This part joins a loader's vertical arm to its tilted swivel unit. Measure from the arm's axis and lower end.

The arm is 70 wide and 50 deep outside. Its hollow runs from 25 left to 30 right, and from 20 in front to 15 behind. Its front has M6 clearance holes at 7 left and 18 right, 12 and 43 up, and 6 mm dowel holes at 5.5 right, 8 and 47 up. The swivel's 44 x 96 seat looks down and right at 45 degrees. Its 12 mm spigot is 32.1 right and 218.4 down, with M6 screws 12 along the slope and 17 across, and a 6 mm dowel 18 behind. Turning parts reach up to 1 mm below the seat's lower edge, square to the slope. A sensor box sits in front, 19 left and 163 down, on two M5 screws 36 apart. The swivel carries 10 kg, 275 down, at 8 m/s². Thirty a year, in coolant mist.

A tongue up inside the arm keeps the joint within the arm's outline. It is 54.6 x 34.8 mm and 55 long: 0.2 mm of play at the sides and rear, none at the front, where four M6 screws pull it against the wall. A dowel and a diamond pin fix its position.

Below, the body continues the arm's 70 x 50 section, then widens on the right to 47.6 from the axis to carry the 45-degree seat. Its lower left is cut away square to that seat, 1 mm above the seat's lower edge, so the turning parts pass beneath with 2 mm to spare. The seat has a bore for the spigot, a dowel and four M6 threads 13 mm deep.

Strength hardly matters: 10 kg at 8 m/s² is 80 N, or 22 N m at the arm's end, under 3 MPa in the tongue. Weight does, so it is 6061-T6, about 2.3 kg where steel would be 6.7. The profile is milled from the front, the tongue from above, and the seat's holes are drilled in a jig.

The model, in CadQuery:

```python
"""Wrist adapter."""

from math import cos, radians, sin

import cadquery as cq

PITCH = {3: 0.5, 4: 0.7, 5: 0.8, 6: 1, 8: 1.25, 10: 1.5, 12: 1.75, 16: 2, 20: 2.5}
TAP_DRILL = {3: 2.5, 4: 3.3, 5: 4.2, 6: 5, 8: 6.8, 10: 8.5, 12: 10.2, 16: 14, 20: 17.5}
DOWEL_IN = 10
DOWEL_PRESS = 5.97
SENSOR_BOX_SCREW_Y = 18
ARM_W = 70
ARM_D = 50
ARM_Z = 2335
ARM_WALL = 5
ARM_SEAT_WALL = 10
ARM_CAVITY = ((ARM_SEAT_WALL - ARM_W / 2, ARM_W / 2 - ARM_WALL), (ARM_WALL - ARM_D / 2, ARM_D / 2 - ARM_SEAT_WALL))
TONGUE_L, TONGUE_PLAY, TONGUE_SCREW_X, TONGUE_SCREW_Z, TONGUE_DOWEL_Z = 55, 0.2, (-7, 18), (12, 43), (8, 47)
WRIST_OFFSET, WRIST_Z, SWIVEL_TILT = 25, 2060, 45
SPIGOT_D = 12
SPIGOT_H = 3
SWIVEL_W = 70
SWIVEL_Z = (23, 67)
SWIVEL_SCREW_Y = 17
SWIVEL_SCREW_Z = (33, 57)
SWIVEL_DOWEL = (18, sum(SWIVEL_Z) / 2)
WRIST_BOX_X, WRIST_BOX_Z = -19, 2172


def both(half, centre=0):
    return centre - half, centre + half


def grid(xs, ys):
    """All points with these coordinates."""
    return [(x, y) for x in xs for y in ys]


def drill(body, face, points, d, depth):
    """Holes in a face, whose plane looks out of the body."""
    return body.cut(cq.Workplane(face).pushPoints(points).circle(d / 2).extrude(-depth))


def tap(body, face, points, m, depth):
    """Blind threads, drilled three pitches deeper."""
    body = drill(body, face, points, TAP_DRILL[m], depth + 3 * PITCH[m])
    return drill(body, face, points, m, depth)


def on_swivel(x, z):
    """The x and z in the arm's frame of a point in the tilted swivel's frame."""
    c, s = cos(radians(SWIVEL_TILT)), sin(radians(SWIVEL_TILT))
    return WRIST_OFFSET + c * x + s * z, WRIST_Z - ARM_Z - s * x + c * z


def adapter_outline():
    """The adapter's foot seen from the front: a relief that the grippers swing under, the swivel's seat, and its back."""
    low = on_swivel(-SWIVEL_W / 2, SWIVEL_Z[0] + 1)
    high = on_swivel(-SWIVEL_W / 2, SWIVEL_Z[1])
    half, heel = ARM_W / 2, (high[0], high[1] + 8)
    return [(-half, low[1] + low[0] + half), low, high, heel, (half, heel[1] + 30)]


half, ((left, right), (front, rear)) = ARM_W / 2, ARM_CAVITY
left, right, rear = left + TONGUE_PLAY, right - TONGUE_PLAY, rear - TONGUE_PLAY  # the tongue fills the arm

seat_x, seat_z = on_swivel(-SWIVEL_W / 2, 0)
tilt = radians(SWIVEL_TILT)
seat = cq.Plane(origin=(seat_x, 0, seat_z), xDir=(0, 1, 0), normal=(cos(tilt), 0, -sin(tilt)))
tongue_front = cq.Plane.named("XZ", origin=(0, front, 0))
wrist_box = cq.Plane.named("XZ", origin=(WRIST_BOX_X, -ARM_D / 2, WRIST_BOX_Z - ARM_Z))

foot = adapter_outline()
adapter = (
    cq.Workplane("XZ")
    .polyline([(-half, 0), *foot, (half, 0)])
    .close()
    .extrude(ARM_D / 2, both=True)
    .edges("|Y")
    .edges(cq.selectors.NearestToPointSelector((foot[-1][0], 0, foot[-1][1])))
    .fillet(20)
)
tongue = (
    cq.Workplane("XY")
    .box(right - left, rear - front, TONGUE_L, centered=False)
    .translate((left, front, 0))
    .edges("|Z")
    .fillet(4)
)
adapter = adapter.union(tongue)

adapter = tap(adapter, tongue_front, grid(TONGUE_SCREW_X, TONGUE_SCREW_Z), 6, 14)
adapter = drill(adapter, tongue_front, grid([sum(TONGUE_SCREW_X) / 2], TONGUE_DOWEL_Z), DOWEL_PRESS, rear - front)
adapter = drill(adapter, seat, [SWIVEL_DOWEL], DOWEL_PRESS, DOWEL_IN + 2)
adapter = tap(adapter, seat, grid(both(SWIVEL_SCREW_Y), SWIVEL_SCREW_Z), 6, 13)
adapter = drill(adapter, seat, [(0, sum(SWIVEL_Z) / 2)], SPIGOT_D, SPIGOT_H + 2)
adapter = tap(adapter, wrist_box, grid([0], both(SENSOR_BOX_SCREW_Y)), 5, 12)

result = adapter
```
